- End fitting of a rocker that guides the top of a walking ride's front leg; it swings about 13° on a fixed pin, 31 times a minute.
- Datum: the middle of a spherical plain bearing that sits in the fitting. Its outer ring is 35 mm in diameter and 12 mm wide, its ball 16 mm wide.
- Inboard, the pin's 26 mm collar bears on the ball. Outboard, a 30 mm washer does. Neither may touch the fitting when it tilts by a degree.
- The rocker's 25 mm steel tube meets the fitting square to the pin, with its axis 6 mm inboard of the datum.
- The bearing goes in from outboard.
- The force along the tube swings through 1,500 N at every turn, with the heaviest rider.
- Needed: 200 a year, two to a ride.

The tube sets the length. It covers 18.5 mm inboard to 6.5 mm outboard of the ball's middle, and the eye runs from 20 to 8 mm. That leaves 1.5 mm beside the tube for the weld, and puts the outer face level with the ball's, where the washer clamps.

It is turned from thick S355 tube, 50 mm in diameter and 28 mm long. The wall round the bearing is 7.5 mm, which stiffens the seat, but welding the rocker still pulls it out of round, and a seat turned to its finished size would have no metal left to bore then. So it is first turned to 34 mm only, which leaves 0.49 mm a side, and is bored to size once the rocker is welded. The program shows it bored.

The seat is 34.98 mm for a press fit and 14 mm deep from outboard. The ring goes home against a step and ends 2 mm below the face. Behind the step the bore is 32 mm, which leaves 3 mm all round the pin's 26 mm collar for the rocker to tilt.

CAD program (FreeCAD, mm):

```python
"""Rocker eye, as finished after welding. z runs outboard from its inboard face; the datum, the ball's middle, is at z = 20."""

import FreeCAD as App
import Part
from FreeCAD import Vector

ROCKER_EYE_D = 50
ROCKER_W = 28
SEAT_PRESS = 0.02
GE20 = (20, 29, 35, 16, 12)
ROCKER_BALL = ROCKER_W - GE20[3] / 2  # from the eye's inner face


def turned(outside, inside=(), start=0, edge=0.5):
    """A turned piece along z from steps of (diameter, length), with both ends chamfered."""
    def contour(steps, way):
        z, points = start, []
        for d, length in steps:
            points += [(d / 2, z), (d / 2, z + length)]
            z += length
        (r0, z0), (r1, z1) = points[0], points[-1]
        return [(r0 - way * edge, z0), (r0, z0 + edge), *points[1:-1], (r1, z1 - edge), (r1 - way * edge, z1)]
    outer = contour(outside, 1)
    inner = contour(inside, -1) if inside else [(0, outer[0][1]), (0, outer[-1][1])]
    points = [Vector(r, 0, z) for r, z in outer + inner[::-1]]
    profile = Part.Face(Part.makePolygon(points + points[:1]))
    return profile.revolve(Vector(0, 0, 0), Vector(0, 0, 1), 360)


ROCKER_SEAT_L = ROCKER_W - ROCKER_BALL + GE20[4] / 2


def make_rocker_eye():
    """The seat is first turned to 34 only, and bored to the size here once the rocker is welded."""
    return turned([(ROCKER_EYE_D, ROCKER_W)], [(GE20[2] - 3, ROCKER_W - ROCKER_SEAT_L), (GE20[2] - SEAT_PRESS, ROCKER_SEAT_L)])


result = make_rocker_eye()
Part.show(result)
```
